A 75 kg round furnace needs a carrier on two cabinet rails, inner faces 640 mm apart, with M8 screws at x ±340, y 0 and ±205 from the furnace's axis; a cross rail stands at y 300, and brackets cover the side rails beyond y ±245. Cooling air must rise through it into a ring gap of radius 262.5 to 283, where M8 pillars stand at radius 273 and 60, 120, 240 and 300°, and a baffle that ends at y −297, 13 mm below the rails' tops, must meet a wall. It also takes M8 insulators at (±215, 235), (303, 150) and (−303, −150), 35 mm grommets at (±265, 180), (±290, ±235) and (−245, −257), and M5 cable posts at (322, −190), (−322, 190), (−170, 190), (0, 190), (180, 235), (0, 235), (−290, −110) and (−290, 40); 20 a year.

A flat plate would be simplest, but the baffle needs a wall and the span needs stiffness. I fold the front and rear edges of a 5 mm steel plate down, 35 mm deep overall. The front fold stands 1 mm from the baffle. Taken alone, the two folds would see 75 × 9.81 × 640 / 8 / (2 × 5 × 35² / 6) = 29 MPa.

The plate is 636 x 592 mm, so that its folds hang between the rails. Ears 460 mm long lie on them and end 15 mm short of the brackets.

Eighteen slots of 58 x 16 mm on the 273 mm radius let the air up. They stay inside the ring gap, so the casing's walls cover none of them. I leave out those at the pillars, and at 90 and 270°, where a slot would leave only 5 mm to the bend.

Laser cutting makes the slots and the larger holes in one setting. The cable posts' holes are drilled and tapped M5, the edges brushed and the tray zinc plated.

The model, in build123d:

```python
"""Furnace tray."""

import math
from build123d import *

CAB_W = 720
BAR = 40  # profile 40 x 40, slot 8
POST_X = (CAB_W - BAR) / 2
TRAY_W, TRAY_D, TRAY_T, TRAY_FOLD, TRAY_EAR_X, TRAY_EAR_L = 636, 592, 5, 35, 352, 460
TRAY_HOLES = [(x, y, TRAY_T) for x in (-POST_X, POST_X) for y in (-205, 0, 205)]
GROMMET_HOLE = 35
LOOM_X = 290
SECONDARY_YS = (190, 235)
TRAY_TIE_POSTS = {"right probe": [(322, -190, -125)], "left probe": [(-322, 190, 55)]}
HANGING_POSTS = {"side secondary": [(x, SECONDARY_YS[0], 0) for x in (-170, 0)], "rear secondary": [(x, SECONDARY_YS[1], 180) for x in (180, 0)],
                 "left secondary": [(-LOOM_X, y, 90) for y in (-110, 40)]}  # under the furnace tray
AIR_R, AIR_SLOT, AIR_ANGLES = 273, (58, 16), [a for a in range(0, 360, 15) if a % 180 not in (60, 90, 120)]
PILLAR_ANGLES = (60, 120, 240, 300)
ROD_STRAP_X = 303
ROD_POST_Y = 150
BUSBAR_X = 215
BUSBAR_FOOT_Y = 235
TRAY_POSTS = [(BUSBAR_X, BUSBAR_FOOT_Y), (-BUSBAR_X, BUSBAR_FOOT_Y), (ROD_STRAP_X, ROD_POST_Y), (-ROD_STRAP_X, -ROD_POST_Y)]
POST_GROMMETS = [(265, 180), (-265, 180), (LOOM_X, BUSBAR_FOOT_Y), (-LOOM_X, -BUSBAR_FOOT_Y)]  # one for each post's cable
LOOM_GROMMETS = {"right": (LOOM_X, -BUSBAR_FOOT_Y), "left": (-LOOM_X, BUSBAR_FOOT_Y), "probe": (-245, -257)}
TRAY_GROMMETS = POST_GROMMETS + list(LOOM_GROMMETS.values())
Z = Vector(0, 0, 1)
CUT = Mode.SUBTRACT
CLEAR = {3: 3.4, 4: 4.5, 5: 5.5, 6: 6.6, 8: 9}


def sin(degrees):
    return math.sin(math.radians(degrees))


def cos(degrees):
    return math.cos(math.radians(degrees))


def ring_of(d, angles, z=0):
    return [(d / 2 * cos(a), d / 2 * sin(a), z) for a in angles]


def level(points, z):
    return [(p[0], p[1], z) for p in points]


def drill(points, d, depth, way=-Z):
    add([Solid.make_cylinder(d / 2, depth, Plane(origin=Vector(p), z_dir=way)) for p in points], mode=CUT)


def outline(*points):
    """A face through points (u, v) or (u, v, corner radius); a negative radius is a chamfer."""
    with BuildSketch(mode=Mode.PRIVATE) as sketch:
        flat = [tuple(p[:2]) for p in points]
        area = sum(a[0] * b[1] - a[1] * b[0] for a, b in zip(flat, flat[1:] + flat[:1]))
        Polygon(*(flat if area > 0 else flat[::-1]), align=None)
        for u, v, radius in (p for p in points if len(p) == 3):
            (fillet if radius > 0 else chamfer)(sketch.vertices().sort_by_distance((u, v, 0))[0], abs(radius))
    return sketch.face()


def both_sides(*points):
    """A face that is symmetric about the v axis, from its right half."""
    return outline(*points, *[(-p[0], *p[1:]) for p in reversed(points)])


def prism(face, plane, start, end, mode=Mode.ADD):
    """Extrudes a face along a plane's normal, from start to end."""
    extrude(plane.offset(start) * face, end - start, dir=plane.z_dir, mode=mode)


def bent(points, t, r):
    """The section of a strip of thickness t along a middle line, with inside radius r."""
    line = [Vector(p) for p in points]
    ways = [(b - a).normalized() for a, b in zip(line, line[1:])]
    sides = {1: [], -1: []}
    for point, before, after in zip(line, ways[:1] + ways, ways + ways[-1:]):
        mitre = Z.cross(before + after) * (t / 2 / (1 + before.dot(after)))
        left = before.cross(after).Z
        for side, edge in sides.items():
            corner = point + mitre * side
            edge.append((corner.X, corner.Y) if abs(left) < 1e-6 else (corner.X, corner.Y, r if left * side > 0 else r + t))
    return outline(*sides[1], *reversed(sides[-1]))


def tray():
    """A plate with folds at front and rear, whose ears lie on the side rails at z = 0."""
    edge, top, low = (TRAY_D - TRAY_T) / 2, TRAY_T / 2, TRAY_T - TRAY_FOLD
    prism(bent([(-edge, low), (-edge, top), (edge, top), (edge, low)], TRAY_T, TRAY_T), Plane.YZ, -TRAY_W / 2, TRAY_W / 2)
    extrude(both_sides((TRAY_EAR_X, -TRAY_EAR_L / 2, 5), (TRAY_EAR_X, TRAY_EAR_L / 2, 5)), TRAY_T)
    drill(TRAY_HOLES, CLEAR[8], TRAY_T)


TRAY_FITTINGS = level(sum([*TRAY_TIE_POSTS.values(), *HANGING_POSTS.values()], []), TRAY_T)


def air_slots(t):
    """The cooling air's way into the gap between shell and jacket, and the pillars' screw holes."""
    with BuildSketch(mode=Mode.PRIVATE) as slots:
        with Locations(*[Rot(0, 0, a) * Pos(AIR_R, 0) for a in AIR_ANGLES]):
            SlotOverall(*AIR_SLOT, rotation=90)
    extrude(slots.sketch, t, mode=CUT)
    drill(ring_of(2 * AIR_R, PILLAR_ANGLES, t), CLEAR[8], t)


with BuildPart() as plate:
    tray()
    air_slots(TRAY_T)
    drill(level(TRAY_POSTS, TRAY_T), CLEAR[8], TRAY_T)
    drill(level(TRAY_GROMMETS, TRAY_T), GROMMET_HOLE, TRAY_T)
    drill(TRAY_FITTINGS, 5, TRAY_T)  # M5

result = plate.part
```
